- A crank inside a vacuum gate valve drives the carriage through a roller in a cross slot. Design the axle that holds this roller on the crank.
- Crank: 7.94 mm thick, with a 7 mm through hole. An M4 hole from the crank's tip meets it at mid-thickness. Datum: the crank's face toward the carriage. Its other face passes 1 mm from the rear wall.
- Roller: ball bearing, 9 mm bore, 24 mm outside, 7 mm wide, with a 1 mm shim ring between it and the datum.
- Load: 9 N m at the crank while seating, 13.8° from dead centre: 9 / (0.0855 x sin 13.8°) = 441 N sideways. If the carriage jams at mid-stroke, the motor can put at most 72 N m on the crank: 72 / 0.0855 = 842 N. If it jams 13.8° from dead centre, with something caught under the gate, the same torque gives 72 / (0.0855 x sin 13.8°) = 3530 N.
- Service: with the valve open, axle and roller must drop from the crank toward the front wall and come out under the carriage's tail, before the carriage itself. The space there is 18.4 mm high.
- Vacuum to 1e-8 mbar, 150 °C bake.
- Yearly need: 300.

The gate can only come out for a new seal if this axle lets go of the crank first. Its 6.98 mm shank therefore slides in the 7 mm hole, and one set screw from the crank's tip holds it.

The screw enters a neck 4.15 mm wide and 6 mm in diameter. That stops the axle from dropping, and any burr the screw raises lies below the shank's surface, so the axle still slides free. In a jam at mid-stroke, bending at the neck is 842 N x 6.4 mm / 21 mm³ = 257 MPa, modest for 17-4PH turned from aged bar, which yields at about 1000 MPa.

A jam near dead centre is too much for the neck: 3530 N makes the same sum 1076 MPa, and a bent axle no longer slides out. The controller must therefore hold the crank to 24 N m within 30° of either dead centre; seating takes 9 N m. A jam at 13.8° then gives 1177 N and 359 MPa, and the neck stays below yield down to 5°, where the carriage has 0.3 mm left to go.

Overall length is 16.6 mm, which fits the 18.4 mm space under the carriage. The shank takes 7.84 mm of it and ends 0.1 mm inside the crank, so it adds nothing on the side that passes close to the wall. Shim ring and bearing take 8 mm. The 12 mm head that holds the bearing's inner ring takes the last 0.8 mm.

The part in OpenSCAD (millimetres):

```openscad
// Crank axle. With the valve open, its set screw faces the bonnet; once it has dropped out of the crank, the carriage slides out

$fn = 96;

FIRM = 0.005;
CRANK_T = 7.94;
// ball bearing 609 between a shim ring and its axle's head
ROLLER = [9, 24, 7];
SHIM = [9, 15, 1];
AXLE_HEAD = [12, 0.8];
AXLE_SHANK = [7, 9];
AXLE_NECK = 4.15;

// The half section of a turned piece, from its diameters and heights.
module section(outside) {
    polygon(concat(
        [[0, outside[0][1]]],
        [for (p = outside) [p[0] / 2, p[1]]],
        [[0, outside[len(outside) - 1][1]]]
    ));
}

// The section of a square groove, between two diameters.
module groove(root, z, width, mouth) {
    translate([root / 2, z - width / 2])
        square([(mouth - root) / 2, width]);
}

// Its shoulder is z = 0; a shim ring and the bearing lie between that and the head.
module axle_outside(shank, length, shoulder = SHIM[2]) {
    seat = ROLLER[0] + FIRM;
    top = shoulder + ROLLER[2];
    section([
        [shank - 0.6, -length], [shank, 0.6 - length], [shank, 0],
        [seat - 0.4, 0], [seat, 0.4], [seat, top],
        [AXLE_HEAD[0], top], [AXLE_HEAD[0], top + AXLE_HEAD[1]]
    ]);
}

rotate_extrude()
    difference() {
        axle_outside(AXLE_SHANK[0] - 0.02, CRANK_T - 0.1);
        groove(AXLE_SHANK[0] - 1, -CRANK_T / 2, AXLE_NECK, AXLE_SHANK[0]);
    }
```
